An encoder's hub is fixed to a motor's shaft, and its case has to be kept from turning without being held rigidly, because the shaft runs out by up to 0.04 mm and moves lengthwise by about 0.1 mm as the motor warms. On the motor's side are two posts with M3 threads at (0, ±23) from the shaft's axis; on the encoder's side are two 6 mm feet with M3 threads at (±14.5, 0), 1 mm high, so the case lies 1 mm behind the feet's faces, and a 13 mm hub turns in the middle. Sideways force on the encoder's bearings should stay below 10 N, any twist shows up as a position error, and 12,000 are made a year.

The link must be soft in every direction but one: rotation. A flat flexure does this in one piece with no play, stamped from hard 301 strip 0.3 mm thick.

Each screw has an eye of 7.6 mm, carried by two legs 0.7 mm wide that slots cut free from the plate. At the posts the legs run along x and bend in y; at the feet they run along y and bend in x. A torque only pulls and pushes the legs along their length, where they are stiff.

The slots span 25 mm at the posts, which leaves each leg about 8.7 mm. Four such legs give 4 × 12EI/L³, or about 120 N/mm, so 0.04 mm of run-out makes under 5 N. The feet's 32 mm slots are softer, near 40 N/mm. Lengthwise the thin strip gives more easily still. A 16 mm hole clears the hub by 1.5 mm.

The part in FreeCAD (millimetres):

```python
"""Torque plate. A flexure: the legs at the posts give in y, those at the encoder's feet in x, all of them along the shaft; a torque only pulls and pushes them."""

import math
import FreeCAD as App
import Part
from FreeCAD import Vector

ENCODER_POST_R = 23
M3_HOLE_D = 3.4
ENCODER_FOOT_CIRCLE = 29
FLEX_T, FLEX_ID, FLEX_EYE_D = 0.3, 16, 7.6
FLEX_LEG_W, FLEX_SLOT_W = 0.7, 0.8
FLEX_POST_SPAN, FLEX_FOOT_SPAN = 25, 32  # of the slots that free the legs: 115 N/mm across the shaft at the posts and 40 at the feet, 1250 N m/rad round it

POSTS = [(ENCODER_POST_R, 0), (ENCODER_POST_R, 180)]  # radii, and degrees from +y
ENCODER_FEET = [(ENCODER_FOOT_CIRCLE / 2, -90), (ENCODER_FOOT_CIRCLE / 2, 90)]


def place(shape, r, degrees):
    """Moves a shape from the origin to an eye, with its -y side towards the shaft."""
    return shape.translated(Vector(0, r, 0)).rotated(Vector(0, 0, 0), Vector(0, 0, 1), degrees)


def upright_edges(shape):
    return [e for e in shape.Edges if abs(e.CenterOfMass.z - FLEX_T / 2) < 1e-6]


def flex_frame():
    """The torque plate's rim with its four eyes, without slots."""
    width, height = ENCODER_FOOT_CIRCLE + FLEX_LEG_W, 2 * ENCODER_POST_R + FLEX_LEG_W
    frame = Part.makeBox(width, height, FLEX_T, Vector(-width / 2, -height / 2, 0))
    eye = Part.makeCylinder(FLEX_EYE_D / 2, FLEX_T)
    frame = frame.multiFuse([place(eye, *p) for p in POSTS + ENCODER_FEET]).removeSplitter()
    return frame.makeFillet(1, upright_edges(frame))


def flex_slot(span):
    """Frees an eye at the origin, and the two legs along x that carry it, from the plate on its -y side."""
    r, edge = FLEX_EYE_D / 2, -FLEX_LEG_W / 2
    low, middle = edge - FLEX_SLOT_W, edge - FLEX_SLOT_W / 2
    x = span / 2 - FLEX_SLOT_W / 2
    outline = Part.Wire([
        Part.LineSegment(Vector(-x, low, 0), Vector(x, low, 0)).toShape(),
        Part.Arc(Vector(x, low, 0), Vector(span / 2, middle, 0), Vector(x, edge, 0)).toShape(),
        Part.LineSegment(Vector(x, edge, 0), Vector(-x, edge, 0)).toShape(),
        Part.Arc(Vector(-x, edge, 0), Vector(-span / 2, middle, 0), Vector(-x, low, 0)).toShape(),
    ])
    legs = Part.Face(outline).extrude(Vector(0, 0, FLEX_T))
    below = Part.makeBox(span, span, FLEX_T, Vector(-span / 2, edge - span, 0))
    slot = Part.makeCylinder(r + FLEX_SLOT_W, FLEX_T).common(below)
    slot = slot.fuse(legs).removeSplitter()
    slot = slot.cut(Part.makeCylinder(r, FLEX_T))

    corners = []
    for e in upright_edges(slot):
        c = e.CenterOfMass
        distance = math.hypot(c.x, c.y)
        inner = abs(distance - r) < 1e-4 and abs(c.y - edge) < 1e-4
        outer = abs(distance - r - FLEX_SLOT_W) < 1e-4 and abs(c.y - low) < 1e-4
        if inner or outer:
            corners.append(e)
    return slot.makeFillet(0.5, corners)


at_post, at_foot = flex_slot(FLEX_POST_SPAN), flex_slot(FLEX_FOOT_SPAN)
plate = flex_frame()
for slot, eyes in ((at_post, POSTS), (at_foot, ENCODER_FEET)):
    for p in eyes:
        plate = plate.cut(place(slot, *p))
plate = plate.cut(Part.makeCylinder(FLEX_ID / 2, FLEX_T))
for p in POSTS + ENCODER_FEET:
    plate = plate.cut(place(Part.makeCylinder(M3_HOLE_D / 2, FLEX_T), *p))

result = plate
Part.show(result)
```
